- A toy has two small gearboxes, each driven by a brushed motor. This part sits on the motor's shaft and makes the first, large reduction: 36 to 1.
- Shaft: 2 mm, knurled, standing 9 mm out of the motor's face. A boss 1.6 mm high surrounds it.
- Wheel: acetal spur gear, 36 teeth, module 0.5, 20 degrees, 3 mm wide. Its teeth are shifted inward by 0.15 mm: 18.7 mm over the tips, 16.45 mm at the root, and 0.63 mm thick at the pitch circle. Its axis crosses the shaft's at right angles, 12 mm to the side and 10 mm in front of the motor's face.
- The wheel must not drive the motor backwards when the power is off.
- 7,000 rpm; 5 mN m at stall.
- Fitted with a hand press, without a gauge. 200,000 a year.

A reduction of 36 from a 36-tooth wheel means one thread, with a lead of π x 0.5 = 1.57 mm. The wheel's pitch radius is 9 mm, which leaves 3 mm for the worm. The lead angle is then 4.8 degrees, and the wheel can't turn the worm while friction stays above 0.08.

It is nylon against the acetal wheel, injection moulded in a mould split along the axis, with a slide for the bore. The thread is 7.1 mm over its crests and 5 mm at its root. Eight turns make 12.6 mm, coned over the last 1.3 mm at each end, so full thread lies well to both sides of the wheel's middle.

The bore is 0.09 mm under the shaft's size and grips the knurl. It is 7.2 mm deep and ends in a step. Pressed until the shaft meets the step, the worm stands 1.8 mm off the motor's face, 0.2 mm clear of the boss. A 1.3 mm hole runs on to the far end.

The model, in build123d:

```python
"""Worm. z runs along the shaft, away from the motor; z = 0 is the worm's near end, 1.8 mm off the motor's face."""

import cmath
import math
from build123d import *

DRAFT = 1
FIRM_GRIP = 0.09
LEAD_IN = 0.3
MODULE = 0.5
PRESSURE_ANGLE = 20
WORM_LEAD = math.pi * MODULE
WORM_TURNS = 8
WORM_TIP = 3.55
WORM_ROOT = 2.5
WORM_LAND = 0.45
MOTOR_BOSS_H = 1.6
MOTOR_SHAFT = 2
MOTOR_SHAFT_L = 9
ON_SHAFT = MOTOR_BOSS_H + 0.2
WORM_CORE = 1.3


def spot(axis, uv, w):
    u, v = (uv.real, uv.imag) if isinstance(uv, complex) else uv[:2]
    return Vector(*{"x": (w, u, v), "y": (u, w, v), "z": (u, v, w)}[axis])


def polar(origin, length, degrees):
    return origin[0] + length * math.cos(math.radians(degrees)), origin[1] + length * math.sin(math.radians(degrees))


def slope(degrees):
    return math.tan(math.radians(degrees))


def chain(bends, axis, w):
    """A closed wire of arcs (start, middle, end) and the straights between them."""
    edges = []
    for (a, mid, b), (following, _, _) in zip(bends, bends[1:] + bends[:1]):
        if abs(b - a) > 1e-6:
            edges.append(Edge.make_three_point_arc(*(spot(axis, p, w) for p in (a, mid, b))))
        edges.append(Edge.make_line(spot(axis, b, w), spot(axis, following, w)))
    return Wire(edges)


def polygon(corners, axis, w, inset=0):
    """An outline through corners (u, v, radius), moved inward by inset."""
    points, bends = [complex(*c[:2]) for c in corners], []
    after = points[1:] + points[:1]
    sense = math.copysign(1, sum((a.conjugate() * b).imag for a, b in zip(points, after)))
    for corner, before, p, beyond in zip(corners, points[-1:] + points, points, after):
        a, b = (p - before) / abs(p - before), (beyond - p) / abs(beyond - p)
        half = cmath.phase(b / a) / 2
        left = 1j * a * cmath.exp(1j * half)
        p += sense * left * inset / math.cos(half)
        r = max(corner[2] - inset * math.copysign(1, half * sense), 0.1) if corner[2:] and corner[2] else 0
        cut = r * abs(math.tan(half))
        bends.append((p - a * cut, p + math.copysign(r, half) * left * (1 / math.cos(half) - 1), p + b * cut))
    return chain(bends, axis, w)


def post(d, axis, at, w0, w1, draft=DRAFT):
    """A round post, d across at w0, narrowing by the draft."""
    base = Plane(spot(axis, at, w0), z_dir=spot(axis, (0, 0), w1 - w0))
    if not draft:
        return Solid.make_cylinder(d / 2, abs(w1 - w0), base)
    return Solid.make_cone(d / 2, d / 2 - abs(w1 - w0) * slope(draft), abs(w1 - w0), base)


def bore(d, axis, at, w0, w1):
    return post(d, axis, at, w0, w1, 0)


def lead_in(d, axis, at, w, way, size=LEAD_IN):
    """The cone at the mouth of a bore that runs from w in the given sense."""
    return post(d + 2 * size, axis, at, w, w + way * (size + 0.1), 45)


def turned(profile):
    """A solid of revolution about z, from corners (r, z, radius)."""
    return Solid.revolve(Face(polygon(profile, "y", 0)), 360, Axis.Z)


ORIGIN = (0, 0)


def worm_thread():
    crest, depth = 180 * WORM_LAND / WORM_LEAD, WORM_TIP - WORM_ROOT
    sweep_angle = 360 * depth * slope(PRESSURE_ANGLE) / WORM_LEAD
    left, right = ([polar(ORIGIN, WORM_TIP - depth * k / 8, side * (crest + sweep_angle * k / 8)) for k in range(9)] for side in (1, -1))
    with BuildSketch() as section:
        with BuildLine():
            ThreePointArc(right[0], (WORM_TIP, 0), left[0])
            Spline(*left)
            ThreePointArc(left[-1], (-WORM_ROOT, 0), right[-1])
            Spline(*right[::-1])
        make_face()
    turn = Solid.extrude_linear_with_rotation(section.face(), (0, 0, 0), (0, 0, WORM_LEAD), 360)
    bottom, *flanks, top = turn.faces().sort_by(Axis.Z)
    return Solid(Shell([bottom, Pos(Z=(WORM_TURNS - 1) * WORM_LEAD) * top] + [Pos(Z=k * WORM_LEAD) * f for k in range(WORM_TURNS) for f in flanks]))


def worm_bore():
    seat = bore(MOTOR_SHAFT - FIRM_GRIP, "z", ORIGIN, 0, MOTOR_SHAFT_L - ON_SHAFT)
    return seat + lead_in(MOTOR_SHAFT - FIRM_GRIP, "z", ORIGIN, 0, 1) + bore(WORM_CORE, "z", ORIGIN, 0, WORM_TURNS * WORM_LEAD)


thread, length, run_out = worm_thread(), WORM_TURNS * WORM_LEAD, 1.5
with BuildPart() as worm:
    add(thread)
    add(turned([(0, -0.1), (WORM_ROOT - 0.3, -0.1), (WORM_TIP + 0.2, run_out), (WORM_TIP + 0.2, length - run_out), (WORM_ROOT - 0.3, length + 0.1), (0, length + 0.1)]), mode=Mode.INTERSECT)
    add(worm_bore(), mode=Mode.SUBTRACT)

result = worm.part
```
